Current reaches a rotating steel disc over slip rings on its back. From each live ring an M4 brass stud passes through the disc to the front, where a cable lug is fixed. This part keeps the stud away from the disc.

- Disc: 18 mm thick, earthed, with a 14 mm hole for each stud.
- Behind the disc lies an insulating board, flat against it.
- In front, an M4 nut (7 mm across flats) tightens against this part. The lug is held between that nut and a second one.
- Studs stand at least 22 mm apart.
- 400 V, up to 5 A; some brush dust; 8 rpm.
- Creepage from nut to disc: at least 8 mm.
- 420 a year.

The part must insulate, fit a plain hole and take light pressure from a nut. PTFE rod suits it: it sheds brush dust and absorbs no water. It is turned, drilled and parted in one holding, which is cheap for 420 a year.

The shank is 13.9 mm, an easy fit in the 14 mm hole, and the bore 4.2 for the M4 stud. The wall is 4.8 mm, the shortest path to the disc at the back. The shank is 17.5 long, half a millimetre less than the disc, so the collar seats on the disc before the shank can press on the board behind.

The collar is 16 mm across and 6 high. From the nut's corner the path runs 4 mm outward and 6 mm down, 10 mm in all. Neighbouring collars keep 6 mm apart.

PTFE creeps under pressure, so the first nut may slacken a little. The electrical contact does not suffer, because the lug is held between two nuts.

CAD program (FreeCAD, mm):

```python
"""Stud sleeve."""

import FreeCAD as App
import Part
from FreeCAD import Vector

DISC_T = 18
STUD_SLEEVE_D = 14
STUD_SLEEVE_T = 6


def boss(d, z0, z1):
    return Part.makeCylinder(d / 2, abs(z1 - z0), Vector(0, 0, min(z0, z1)))


sleeve = boss(STUD_SLEEVE_D - 0.1, 0.5 - DISC_T, 0)
sleeve = sleeve.fuse(boss(STUD_SLEEVE_D + 2, 0, STUD_SLEEVE_T))
sleeve = sleeve.cut(boss(4.2, -DISC_T, STUD_SLEEVE_T)).removeSplitter()

result = sleeve
Part.show(result)
```
